Slides in a faucet's spray head to send water either to the stream or to the spray. Heights are from the upper seat's face.

- Guide bore: 6.0 mm, from 7.7 to 14.9 mm up; it must stay sealed, as the space above is dry.
- Seats: 7.3 mm bores with 0.6 mm cones, facing each other; the upper at 0, the lower at -2.2 mm. The stroke is 2.8 mm.
- It is fitted from below, through the upper seat, past side ports that mustn't cut its seals.
- Drive: a fork with round tips 2.8 mm thick and a 3.6 mm gap, centred 23.7 mm up when the spool is on the upper seat.
- Water at up to 4.1 bar pushes on the closed seat with 17 N.
- It stays where it is put, without a spring.
- Drinking water, limescale; 50,000 a year.

A small sliding piece in water, made by the thousand, suits moulded acetal. It is parted along its axis, since the grooves can't be drawn endwise. The parting line therefore crosses the seal grooves, and flash there must be kept off.

The 5.7 mm stem runs in the guide with 0.15 mm a side. Its O-ring, 3.5 x 1.5 on a 3.6 mm root, is squeezed 20%; that friction also holds the position.

The head carries a 4 x 2 ring for both seats. Its 7.1 mm flanks cover three quarters of the cord, so flow can't pull it out, and enter the seats with 0.1 mm a side.

At the top a 3 mm groove takes the fork with 0.2 mm of play. Its 3.2 mm core is the thinnest section: 17 N / 8 mm² = 2 MPa.

The model, in CadQuery:

```python
"""Spool. From the top: the groove for the rocker's fork, the gland ring's groove, a neck, and the head, whose flanks hold
three quarters of its seal and enter the seats. Both rings are fitted with silicone grease.
Heights here are from the top of the spray head's shell, so the upper seat's face is at z = -53.3; the spool is drawn on that seat."""

import cadquery as cq

ROCKER_PIVOT = (9, -31)
SPOOL_D = 5.7
SPOOL_NECK = 3.2
SPOOL_HEAD_D = 7.1
STROKE = 2.8
UPPER_SEAT = -53.3
SEAT_ENTRY = 0.3


def stepped(*steps):
    """A round core about z through (diameter, height)."""
    profile = [(0, steps[0][1]), *[(d / 2, z) for d, z in steps], (0, steps[-1][1])]
    return cq.Workplane("XZ").polyline(profile).close().revolve(360, (0, 0, 0), (0, 1, 0))


SPOOL_FORK = ROCKER_PIVOT[1] + STROKE / 2
SPOOL_GLAND, SPOOL_HEAD = -41, UPPER_SEAT + SEAT_ENTRY

spool = stepped((SPOOL_NECK, SPOOL_HEAD), (SPOOL_NECK, SPOOL_FORK + 2))
for z, groove, root, d in ((SPOOL_FORK, 3, SPOOL_NECK, SPOOL_D), (SPOOL_GLAND, 2, 3.6, SPOOL_D), (SPOOL_HEAD, 2.4, 4.1, SPOOL_HEAD_D)):
    collar = stepped((d - 1.5, -groove / 2 - 1.3), (d, -groove / 2 - 0.7), (d, -groove / 2), (root, -groove / 2),
                     (root, groove / 2), (d, groove / 2), (d, groove / 2 + 0.7), (d - 1.5, groove / 2 + 1.3))
    spool = spool.union(collar.translate((0, 0, z)))

result = spool
```
